Please design the disc that joins a pump's bellows to its pull rod. Heights are from the top of two steel half rings, at mid-stroke; the disc moves 11 mm up and down.

- The half rings, 125 mm outside and 4 mm thick, grip the bellows from below. They have six tapped M4 holes on a 114 mm circle for M4 × 12 screws with heads 7 mm wide and 4 mm high.
- The bellows' rim, 105.6 mm across, stands 6 mm above the rings.
- The rod has an M8 stud 11 mm long, plain for its first 2 mm. Its tip may stand 1 mm into a pocket in the bellows.
- Above is a fixed nose 112 mm across at +24 mm. Within a 36 mm circle the room reaches +28 mm.
- Inductive sensors in the surrounding 128 mm bore, at −13 and +21 mm, must each see an edge of the set after 9 mm of travel.

If a sensor fails, the rod pulls with 4869 N. Dry air; 600 a year.

The sensors are 34 mm apart and the stroke between them is 18 mm, so the target must be 16 mm high. The half rings give 4 mm of that and this disc's rim the other 12 mm. At the upper stop it then passes 1 mm below the nose.

The rim is 125 mm across, 1.5 mm from the sensors. Stainless 430 is magnetic, so they read it from farther off than 304.

A recess of 106 × 6 mm takes the bellows' rim and leaves a 6 mm web. With the stud's plain 2 mm, the web alone would hold only 4 mm of thread, about three turns. A hub 32 mm across and 4 mm high doubles that to 8 mm, and it moves inside the free 36 mm circle.

The six screw holes have counterbores 8 mm wide and 4 mm deep. Heads left standing on the face would strike the nose.

Apart from the screw holes everything is round about one axis, so I turn it from bar and then drill.

CAD program (CadQuery, mm):

```python
"""Drive plate."""

import cadquery as cq

M8_D = 8
RIM_D = 106
RIM_T = 6
DRIVE_D, DRIVE_T, HUB_D, HUB_H = 125, 12, 32, 4
CLAMP_PCD, CLAMP_SCREWS, CLAMP_HOLE, CLAMP_CBORE_D, CLAMP_CBORE_H = 114, 6, 4.5, 8, 4

result = (
    cq.Workplane("XY")
    .circle(DRIVE_D / 2)
    .extrude(DRIVE_T)
    .faces(">Z")
    .workplane()
    .circle(HUB_D / 2)
    .extrude(HUB_H)
    .faces("<Z")
    .workplane()
    .circle(RIM_D / 2)
    .cutBlind(-RIM_T)
    .faces(">Z")
    .workplane()
    .hole(M8_D)
    .faces(">Z")
    .workplane(offset=-HUB_H)
    .polarArray(CLAMP_PCD / 2, 180 / CLAMP_SCREWS, 360, CLAMP_SCREWS)
    .cboreHole(CLAMP_HOLE, CLAMP_CBORE_D, CLAMP_CBORE_H)
)
```
